On a mixer's control panel of 1.5 mm steel, powder-coated on both faces, a facing must show the settings of two dials and hide five flush stand-off heads, which lie between 25 mm left and 95 mm right of the panel's centre line and 20 to 59 mm below its top edge. From the same lines, the dials are 7 and 63 mm to the right and 42 mm down, 19 mm across and 1.2 mm above the steel; each turns 300° clockwise from off to 135° past the top, and its 12 mm toothed washer must bite on the steel. A rocker switch 120 mm to the right and 42 mm down has a 16 x 33 mm bezel that lies on the facing, a body 13.2 mm wide and 29.7 mm long over its barbs, and a grip 2 mm behind the bezel; the flat area is 370 x 70 mm, it is wiped with 70% ethanol, and 1,000 are needed a year.

The switch decides the thickness: its barbs grip 2 mm behind the bezel and the steel takes 1.5 mm, which leaves 0.5 mm for the film, its adhesive and the panel's coat. A 0.5 mm film alone would take all of it: with 0.05 mm of adhesive and about 0.07 mm of coat on each face of the steel, the stack would be 2.19 mm, 0.19 mm too thick for the barbs to catch. The film is therefore 0.25 mm thick, for a stack of 1.94 mm. That also leaves about 0.8 mm under the dials.

Polycarbonate film is cut by laser, and the same laser engraves the marks, so there is no printing plate or cutting die to pay for. Its resistance to repeated ethanol wiping is to be tested.

The film measures 278 x 63 mm with 5 mm corners and covers all five stand-off heads. Round each potentiometer it has a 13 mm window, so the 12 mm washer reaches the steel, and the 19 mm dial hides the gap. The switch's window is 13.5 x 29.9 mm: the barbs pass through it, and the bezel covers its edges.

Each dial has ten marks 30° apart, the first 30° from off. They run from 10.5 to 13.5 mm from the axis, so they start 1 mm outside the dial. They are 0.1 mm deep, which leaves 0.15 mm of the film under them.

The part in build123d (millimetres):

```python
"""Overlay."""

from build123d import *

CONTROL_V = -42
DIALS = [(7, CONTROL_V), (63, CONTROL_V)]
ROCKER_AT = (120, CONTROL_V)
ROCKER_CUT = (13.5, 28.5)
OVERLAY_W, OVERLAY_H, OVERLAY_T, OVERLAY_R, OVERLAY_V = 278, 63, 0.25, 5, -39.5
TICKS, TICK_FROM, TICK_TO, TICK_W, TICK_DEPTH = 10, 10.5, 13.5, 0.6, 0.1
DIAL_TRAVEL = 300  # from off to the last tick, as a common potentiometer turns
TICK_STEP = DIAL_TRAVEL / TICKS
TICK_SPAN = DIAL_TRAVEL - TICK_STEP
POT_WINDOW = 13


def control_holes(pot, margin):
    with BuildSketch() as holes:
        with Locations(*DIALS):
            Circle(pot / 2)
        with Locations(ROCKER_AT):
            Rectangle(ROCKER_CUT[0], ROCKER_CUT[1] + 2 * margin)
    return holes.sketch


with BuildPart() as overlay:
    with BuildSketch():
        with Locations((0, OVERLAY_V)):
            RectangleRounded(OVERLAY_W, OVERLAY_H, OVERLAY_R)
        add(control_holes(POT_WINDOW, 0.7), mode=Mode.SUBTRACT)
    extrude(amount=OVERLAY_T)
    with BuildSketch(Plane.XY.offset(OVERLAY_T)):
        with Locations(*DIALS), PolarLocations((TICK_FROM + TICK_TO) / 2, TICKS, 90 - TICK_SPAN / 2, TICK_SPAN, endpoint=True):
            Rectangle(TICK_TO - TICK_FROM, TICK_W)
    extrude(amount=-TICK_DEPTH, mode=Mode.SUBTRACT)

result = overlay.part
```
